- Where: one along each side of a vehicle's deck. It ties a removable load frame to the body.
- Clamps: two, with 28.2 mm bores, 110 mm long. From the front face of the front one, they lie at 0 to 110 mm and 825 to 935 mm. They are slid on from the ends.
- Frame: round tubes of 28 mm join it at 130, 165, 400, 516 and 808 mm. Those at 130 and 400 mm come down at a slant from the inside, so they also push outward; the others run level across the vehicle.
- Load: at worst 730 N down at 400 mm and 30 N up at 130 mm, when somebody leans on the load's end.
- Surroundings: indoors. The clamps scrape along it when they are fitted.
- Volume: 80 a year.

The clamps' bores fix the outside at 28 mm; wall, material and surface are open. I use round tube with a 1.5 mm wall, sawn square to 935 mm, so that it ends flush with the clamps.

Taken as simply held in the middle of each clamp, the rear clamp carries (730 × 345 − 30 × 75) / 825 = 303 N. The bending at the 400 mm joint is then 303 N × 480 mm = 145 N m, or 145,000 / 786 = 184 MPa. That lies below the 210 MPa or so at which 304 yields. The sum leaves out the outward push of the slanting tubes, and also the help of the long clamps and of the level tubes, so a load test has to confirm it.

Stainless steel stays bare. Paint would be scraped off by the clamps and would spoil their fit. The rail has no holes: the frame's tubes are shaped to it and welded on, which leaves it whole where it bends most.

The part in CadQuery (millimetres):

```python
"""Rail."""

import cadquery as cq

TUBE_D, TUBE_WALL = 28, 1.5
TUBE_R = TUBE_D / 2
CLAMP_XS = (-395, 430)
CLAMP_L = 110
RAIL_XS = (CLAMP_XS[0] - CLAMP_L / 2, CLAMP_XS[1] + CLAMP_L / 2)

length = RAIL_XS[1] - RAIL_XS[0]

tube = cq.Workplane("YZ").circle(TUBE_R).circle(TUBE_R - TUBE_WALL).extrude(length)

result = tube
```
